Leads a charging post's head onto two contacts in a robot's front.

- Datum: floor under the robot's middle; x forward, y across, z up, mm.
- Head: 50 wide, 32 high, centre z 68. It arrives up to 10 mm off sideways, at 0.1 m/s at most, and must go in 30 mm.
- Front panel: passes down just ahead of x 287, open 82 wide up to z 92.
- Contacts: heads 16 across and 10 long at y ±16, z 68, on M6 studs with nuts behind. 48 V, so they must be insulated. The post's pins press on each with 20 N.
- Floor plate: top z 30, with M4 screws from below at x 255 and 277, y ±22.
- Hood sheet: inner face x 289.5, with a bumper outside at z 30–45. Back it up, leaving 1 mm; the push is up to 720 N.
- 200 a year.

A funnel, a throat, an insulator and a buffer in one piece would need a costly mould with side cores. At 200 a year I print it in PA12, which insulates and takes the head's rubbing.

The mouth is 82 × 48 mm and narrows over 25 mm to a throat of 54 × 36. It catches a head 16 mm off sideways, 8 mm too high or 7 mm too low, and leaves 2 mm all round once the head is in. Any lower, the head would strike the bumper, whose top is at z 45. The throat is 15 mm long; the contacts fill 10 of them, so the head is already lined up when it touches. The walls are 2.6 to 3 mm, and the closed back holds the two studs.

A solid foot, 60 mm wide, fills the space down to the floor plate. Four melted-in M4 inserts take its screws, since threads in nylon would wear. The foot's toe runs to x 288.5, 1 mm behind the hood. On 60 × 13 mm the bumper's push is 0.9 MPa.

The model, in FreeCAD:

```python
"""Dock liner. A funnel that leads the charger's head into a throat with the two contacts."""

import FreeCAD as App
import Part
from FreeCAD import Vector

SIDES = (1, -1)  # left, right


def grid(x, y, dx, dy):
    return [(x + i * dx / 2, y + k * dy / 2) for i in SIDES for k in SIDES]


CLEAR = {2.5: 2.9, 3: 3.4, 4: 4.5, 5: 5.5, 6: 6.6}
HOOD_L = 582
SHEET = 1.5
FACE_GAP = 1
FRONT_X = HOOD_L / 2
IN_X = FRONT_X - SHEET
SKIRT_Z = 30
DOCK_W, DOCK_H, DOCK_Z = 82, 48, 68
TOE_X, TOE_Z = IN_X - FACE_GAP, 43  # the toe backs the hood behind the bumper
FACE_X = IN_X - SHEET - FACE_GAP  # the front panel passes down in front of this plane
DOCK_DEPTH, DOCK_FUNNEL, DOCK_WALL, DOCK_END, DOCK_SCREWS = 40, 25, 3, (54, 36), grid(266, 0, 22, 44)
CONTACT_Y = 16
DOCK_BACK = FACE_X - DOCK_DEPTH - DOCK_WALL


def block(x0, y0, z0, x1, y1, z1):
    return Part.makeBox(x1 - x0, y1 - y0, z1 - z0, Vector(x0, y0, z0))


def rectangle(x, w, h):
    """A rectangle across the robot, centred on the dock."""
    corners = [(-w / 2, -h / 2), (w / 2, -h / 2), (w / 2, h / 2), (-w / 2, h / 2), (-w / 2, -h / 2)]
    return Part.makePolygon([Vector(x, y, DOCK_Z + z) for y, z in corners])


def funnel(wall):
    sections = (
        (FACE_X, (DOCK_W, DOCK_H)),
        (FACE_X - DOCK_FUNNEL, DOCK_END),
        (FACE_X - DOCK_DEPTH - wall, DOCK_END),
    )
    return Part.makeLoft([rectangle(x, w + 2 * wall, h + 2 * wall) for x, (w, h) in sections], True, True)


INSERT_D, INSERT_L = 5, 6

liner = block(DOCK_BACK + 4, -30, SKIRT_Z, FACE_X - 2, 30, DOCK_Z - DOCK_END[1] / 2)
liner = liner.fuse(block(FACE_X - 2, -30, SKIRT_Z, TOE_X, 30, TOE_Z)).removeSplitter()
liner = liner.fuse(funnel(DOCK_WALL)).removeSplitter()
liner = liner.cut(funnel(0))

bores = [
    Part.makeCylinder(CLEAR[6] / 2, DOCK_WALL, Vector(DOCK_BACK, s * CONTACT_Y, DOCK_Z), Vector(1, 0, 0))
    for s in SIDES
]
bores += [Part.makeCylinder(INSERT_D / 2, INSERT_L + 2, Vector(x, y, SKIRT_Z)) for x, y in DOCK_SCREWS]
liner = liner.cut(bores).removeSplitter()

result = liner
Part.show(result)
```
